If a robot's turret overruns, a pin beneath it strikes this piece, which must absorb the blow and then be replaced. Heights are from the seat in the base, distances from the turning axis.

- Seat: pocket 80 (along the radius) × 88 mm, 4 deep, corners R10, centred at 158; four M10 threads, 44 × 64 apart.
- Pin: 26 mm steel in a 34 mm polyurethane sleeve, at 126, from 23 to 63 high. It comes from either side and must not touch within ±165° of the opposite position.
- The turret's underside is at 63; its ring reaches out to 105.
- Absorb 490 J, with no more than 36 kN on the pin.
- A slow push of 9.7 kN must leave no bend.
- At zero, an 8 mm pin comes down from the turret at 128 and must find its place here.
- 800 a year, plus spares.

Rubber of this size cannot take 490 J, so steel must bend, at a force between 9.7 and 36 kN. S235 yields early and stretches far. The stop is milled from one block, so no weld lies in the bending zone.

A blade 20 wide and 30 high stands on a heel at its outer end. A 10 mm slit frees it from the foot, so it can swing either way. The pin pushes 40 mm from the end of the root's radius. At 9.7 kN this gives 9,700 × 40 / 1,974 mm³ = 197 MPa. S235 is sure of 215 in so thick a block, which leaves only 9% to spare, so the slow push must be tested. The whole section yields at about 15.6 kN. As the steel then hardens, some 17 mm of travel should absorb the blow, an estimate to be tested. That is 29 kN on average, so the test of the blow must also show that the pin stays under 36 kN.

The slow push sets the heel's length. Beside the slit the heel is 24 × 44, and the pin twists it from 62 mm away: 9,700 × 62 / (0.24 × 44 × 24²) = 99 MPa of shear, and 14 more from the push itself. That makes 113, where S235 is sure of 215 / √3 = 124. A heel only 20 long would bear 141 + 17 = 158 MPa, 34 too many, and stay twisted.

A radius of 10 at the root keeps the bend from starting as a crack. The 20 mm width lets the sleeve touch at about 167.6°. The foot fills the pocket, which takes the shear. A slot 8 wide along the top receives the zero pin.

The model, in OpenSCAD:

```openscad
/* J1 stop. The origin is the middle of the seat, 158 mm from the turning axis,
   with x toward the axis; STOP_X and STOP_Z place it in the robot. */

$fn = 96;
eps = 0.01;

PLAY = 0.04;
GAUGE = 8;
STOP_L = 80;
STOP_W = 20;
STOP_H = 57;
STOP_HEEL_L = 24;
STOP_HEEL_W = 44;
STOP_ROOT_R = 10;
STOP_FOOT_W = 88;
STOP_FOOT_H = 16;
STOP_FOOT_R = 10;
STOP_SLOT = 6;
STOP_SLIT = 10;
STOP_SLIT_Z = 22;  // under the blade
STOP_SLIT_X = STOP_HEEL_L + (STOP_SLIT - STOP_L) / 2;

// M10 bolts
BOLT_L = 44;
BOLT_W = 64;
BOLT_GRIP = 10;
BOLT_CLEAR = 11;
BOLT_SINK = 18;

module stop_foot(play = 0) {
    offset(r = STOP_FOOT_R)
        square([STOP_L - play - 2 * STOP_FOOT_R, STOP_FOOT_W - play - 2 * STOP_FOOT_R], center = true);
}

module stop_blade() {
    tip = STOP_L / 2 - PLAY;
    root = STOP_HEEL_L - STOP_L / 2;
    offset(r = -STOP_ROOT_R) offset(delta = STOP_ROOT_R)
        polygon([
            [tip, STOP_W / 2], [root, STOP_W / 2], [root, STOP_HEEL_W / 2], [-tip, STOP_HEEL_W / 2],
            [-tip, -STOP_HEEL_W / 2], [root, -STOP_HEEL_W / 2], [root, -STOP_W / 2], [tip, -STOP_W / 2]
        ]);
}

module stop_slit() {
    hull()
        for (x = [0, STOP_L - STOP_HEEL_L])
            translate([STOP_SLIT_X + x, 0]) circle(d = STOP_SLIT);
}

// Clearance holes through the grip, and counterbores above it.
module cleared(sunk) {
    for (x = [-1, 1] * BOLT_L / 2, y = [-1, 1] * BOLT_W / 2)
        translate([x, y, 0]) {
            translate([0, 0, -eps]) cylinder(d = BOLT_CLEAR, h = BOLT_GRIP + 2 * eps);
            translate([0, 0, BOLT_GRIP]) cylinder(d = BOLT_SINK, h = sunk);
        }
}

difference() {
    union() {
        linear_extrude(STOP_FOOT_H) stop_foot(2 * PLAY);
        linear_extrude(STOP_H) stop_blade();
    }
    translate([0, 0, STOP_SLIT_Z]) rotate([90, 0, 0])
        linear_extrude(2 * STOP_HEEL_W, center = true) stop_slit();
    translate([-STOP_L / 2, -GAUGE / 2, STOP_H - STOP_SLOT])
        cube([STOP_L, GAUGE, STOP_SLOT + eps]);
    cleared(STOP_FOOT_H);
}
```
